First link of a robotic finger that one nylon line bends and rubber bands straighten; 80 a year. Datum: the knuckle bolt, z toward the fingertip, palm at −y.

- Knuckle: an M3 bolt across a fork 16.5 mm wide, with an 8.3 mm slot, a nose of 8 mm radius and a floor 7.4 mm below the bolt. Travel is 0 to 90° from straight.
- Next link: a tongue 7.8 mm wide, 7.5 mm radius, on an M3 bolt at z = 32, y = 0.5.
- The 0.5 mm line passes 6.5 mm in front of the knuckle bolt and 4.2 mm in front of the next, pulling 45 N at a stall.
- A rubber band crosses the back of each joint and must be changeable by hand.
- 20 N pushes the fingertip backwards, 84 mm above the knuckle, with the joint at its stop.
- The front should take a thin grip pad.

The hard case is the backward push: 20 × 0.084 = 1.67 N m at the knuckle. A heel behind the bolt meets the fork's floor at straight and takes it. The heel's middle is 3.4 mm from the bolt, so it carries 490 N on about 25 mm², or 20 MPa on average. PETG should bear that, and printing the link on its back lays the layers along the finger.

The tongue is 7.8 mm wide, 0.25 mm clear on each side. Shoulders and tongue keep 0.6 mm from the fork's nose and floor, more than the bolt's play in a 3.3 mm hole, so the line's pull rests on the bolt.

The line lies in a 2 mm slot with a round pulley groove at 6.5 mm, then passes behind a lip of 4 mm radius that stops it from bowing out. The outer end is a fork with seats for an M3x14 screw and its nut. Lipped posts on the back hold the bands, and a recess 1.3 mm deep takes the pad.

CAD program (CadQuery, mm):

```python
"""Proximal phalanx."""

import math
import cadquery as cq

NUT_POCKET_AF, NUT_POCKET_H = 5.7, 2.5
PIVOT_D = 3.3
HEAD_BORE_D = 6
LEAD_IN = 0.3
FINGER_W, EDGE_R = 16.5, 3.5
BASE_R = 8
MID_R = 7.5
PROXIMAL_L = 32
TONGUE_W, FORK_W, PULLEY_W, SLOT_W = 7.8, 8.3, 5, 2
HINGE_GAP = 0.6  # at a fork's nose and floor; wider than the pivot's play, so that the tendon's pull rests on the bolt
SHOULDER_GAP, SHOULDER_R, SHOULDER_WRAP = HINGE_GAP, 2.4, 4.5
FRONT_IN = 1.2  # the tongue's face, inside the hinge's radius
FLOOR_IN = FRONT_IN - HINGE_GAP  # the fork's floor, likewise
TENDON_D = 0.5
BASE_LEVER, BASE_LIP_AT = 6.5, 45
MIDDLE_LEVER = 4.2
LIP_R, THROAT, FLARE = 4, 1.4, 1.2  # the tunnel behind the lip widens toward the next fork
PAD_W = 8.3
PAD_DEPTH = 1.3
PAD_RIM = 1.2
PAD_BAR = 3
HINGE_HEAD_IN = 2.75
POST_W, POST_DROP, LIP, LIP_T = 3, 8.5, 0.7, 0.9
NOTCH_DEPTH, NOTCH_LANE, HEEL_LANE = 2.2, 1.8, 1.3


def bore(at, way, d, depth, lead=LEAD_IN):
    """A hole with a chamfered mouth."""
    hole = cq.Workplane(cq.Plane(origin=at, normal=way)).circle(d / 2).extrude(depth)
    if lead:
        hole = hole.union(
            cq.Workplane(obj=cq.Solid.makeCone(d / 2 + lead, d / 2, lead, cq.Vector(*at), cq.Vector(*way)))
        )
    return hole


def heading(a, b):
    """The angle from +z toward +y of a taut line between two rounds (y, z, radius); it passes behind one whose radius is negative."""
    dy, dz = b[0] - a[0], b[1] - a[1]
    return math.atan2(dy, dz) + math.asin((a[2] - b[2]) / math.hypot(dy, dz))


def touch(round_, angle):
    """Where a line with that heading lies on a round."""
    y, z, radius = round_
    return y - radius * math.cos(angle), z + radius * math.sin(angle)


def band_post(back, z, way):
    """The round end of a post on a digit's back, with the lip that keeps the band on."""
    post = cq.Workplane("XZ", origin=(0, back, z)).circle(POST_W / 2).extrude(NOTCH_DEPTH + 0.5)
    lip = (
        cq.Workplane("XZ", origin=(0, back, z + way * LIP / 2))
        .slot2D(LIP + POST_W, POST_W, 90)
        .extrude(LIP_T)
    )
    return post.union(lip)


length = PROXIMAL_L
r0, r1 = BASE_R, MID_R
y = r0 - r1
taper = 2 * math.atan2(y, length)

# A digit's side profile at full width, with both side faces rounded off.
link = (
    cq.Workplane("YZ")
    .moveTo(r0, 0)
    .lineTo(r0, length)
    .threePointArc((y, length + r1), (y - r1 * math.cos(taper), length + r1 * math.sin(taper)))
    .lineTo(-r0 * math.cos(taper), r0 * math.sin(taper))
    .threePointArc((0, -r0), (r0, 0))
    .close()
    .extrude(FINGER_W / 2, both=True)
    .faces("<X or >X")
    .edges()
    .fillet(EDGE_R)
)

# The inner end of a phalanx: shoulders, tongue with its pulley, stop heel with the band's hook, and pivot hole.
shoulder, drum, heel_floor, face = r0 + SHOULDER_GAP, r0 - NOTCH_DEPTH, r0 - FLOOR_IN, FRONT_IN - r0
half, root, step = FINGER_W / 2 + 0.1, shoulder + 0.5, POST_W / 2 + NOTCH_LANE
link = link.cut(
    cq.Workplane("XY")
    .box(2 * half, 4 * r0, 2 * r0 + SHOULDER_WRAP, centered=(True, True, False))
    .translate((0, 0, -2 * r0))
)
room = (
    cq.Workplane("XZ")
    .moveTo(half, shoulder + SHOULDER_R)
    .lineTo(half, 0)
    .lineTo(-half, 0)
    .lineTo(-half, shoulder + SHOULDER_R)
    .radiusArc((SHOULDER_R - half, shoulder), -SHOULDER_R)
    .lineTo(half - SHOULDER_R, shoulder)
    .radiusArc((half, shoulder + SHOULDER_R), -SHOULDER_R)
    .close()
)
link = link.cut(room.extrude(2 * r0))
link = link.cut(room.toPending().revolve(90, (0, 0, 0), (-1, 0, 0)))

blade = (
    cq.Workplane("YZ")
    .moveTo(face, 0)
    .lineTo(-drum, 0)
    .threePointArc((0, -drum), (drum, 0))
    .lineTo(drum, step)
    .lineTo(r0, step)
    .lineTo(r0, root)
    .lineTo(face, root)
    .close()
    .extrude(TONGUE_W / 2, both=True)
)
pulley = (
    cq.Workplane("YZ")
    .polyline([(0, 0), (-r0, 0), (-r0, -drum - r0 / 2), (0, 0.2 - drum)])
    .close()
    .extrude(PULLEY_W / 2, both=True)
    .intersect(cq.Workplane("YZ").circle(-face).extrude(PULLEY_W, both=True))
)
link = link.union(blade).union(pulley)

# rests on the fork's floor when the joint is open
heel = [(1, 0), (1, -heel_floor), (drum, -heel_floor), (r0, -heel_floor / 2), (r0, 0)]
side_w = (TONGUE_W - POST_W) / 2 - HEEL_LANE
for x, width in (
    (-POST_W / 2, POST_W),
    (-TONGUE_W / 2, side_w),  # two more heels, outside the band's strands
    (TONGUE_W / 2 - side_w, side_w),
):
    link = link.union(cq.Workplane("YZ", origin=(x, 0, 0)).polyline(heel).close().extrude(width))
link = link.union(band_post(r0, 0, 1))
for side in (1, -1):
    link = link.cut(bore((side * TONGUE_W / 2, 0, 0), (-side, 0, 0), PIVOT_D, TONGUE_W / 2))

# The outer end of a piece: band notch, slot, and the seats of an M3x14 screw and its nut.
back, floor, post = y + r1, length - r1 + FLOOR_IN, length - POST_DROP
notch_w = POST_W + 2 * NOTCH_LANE
notch = (
    cq.Workplane("XZ", origin=(0, back, (post + length) / 2))
    .slot2D(POST_DROP + notch_w, notch_w, 90)
    .moveTo(0, 0)
    .rect(POST_W, POST_DROP)
    .extrude(NOTCH_DEPTH)
)
link = link.cut(notch).union(band_post(back, post, -1))
link = link.cut(
    cq.Workplane("XY")
    .box(FORK_W, 4 * r1, length + 2 * r1 - floor, centered=(True, True, False))
    .translate((0, y, floor))
)
link = link.cut(bore((-FINGER_W / 2, y, length), (1, 0, 0), PIVOT_D, FINGER_W, 0))
link = link.cut(bore((-FINGER_W / 2, y, length), (1, 0, 0), HEAD_BORE_D, HINGE_HEAD_IN))

# A hexagonal pocket for an ISO 4032 M3 nut, with a lead-in.
nut_plane = cq.Plane(origin=(FINGER_W / 2, y, length), xDir=(0, 1, 0), normal=(-1, 0, 0))
corners = 1 / math.cos(math.pi / 6)
link = link.cut(cq.Workplane(nut_plane).polygon(6, NUT_POCKET_AF * corners).extrude(NUT_POCKET_H))
link = link.cut(
    cq.Workplane(nut_plane).polygon(6, (NUT_POCKET_AF + 2 * LEAD_IN) * corners).extrude(LEAD_IN, taper=45)
)

# The shallow recess for a grip pad, along these (y, z) points of the palm side.
palm = [(2 * y * z / length - r0, z) for z in (r0 + SHOULDER_GAP + PAD_RIM, floor - PAD_BAR)]
link = link.cut(
    cq.Workplane("YZ")
    .polyline([(py + PAD_DEPTH, pz) for py, pz in palm] + [(py - 2, pz) for py, pz in reversed(palm)])
    .close()
    .extrude(PAD_W / 2, both=True)
)

# The pulley groove, the throat behind the lip, and the tunnel that runs on to end with that heading.
groove = BASE_LEVER - TENDON_D / 2
lip_at = math.radians(BASE_LIP_AT)
outward = cq.Vector(-math.cos(lip_at), math.sin(lip_at))
lip = outward * (groove + THROAT + LIP_R)
next_pulley = (y, length, MIDDLE_LEVER)
angle = heading((lip.x, lip.y, -LIP_R - TENDON_D / 2), next_pulley)
end = cq.Vector(*touch(next_pulley, angle))
behind = cq.Vector(math.cos(angle), -math.sin(angle))
throat, brow = outward * groove, lip - cq.Vector(0, LIP_R)
slot = (
    cq.Workplane("YZ")
    .moveTo(brow.x, brow.y)
    .lineTo(-2 * r0, brow.y)
    .lineTo(-2 * r0, -r0)
    .lineTo(0, -r0)
    .lineTo(0, -groove)
    .threePointArc((-groove, 0), throat.toTuple()[:2])
    .radiusArc((lip + behind * (LIP_R + THROAT)).toTuple()[:2], -LIP_R - THROAT)
    .lineTo(*(end + behind * (THROAT - TENDON_D / 2)).toTuple()[:2])
    .lineTo(*(end - behind * (TENDON_D / 2 + FLARE)).toTuple()[:2])
    .lineTo(*(lip + behind * LIP_R).toTuple()[:2])
    .radiusArc((brow.x, brow.y), LIP_R)
    .close()
    .extrude(SLOT_W / 2, both=True)
)
link = link.cut(slot)

result = link
```
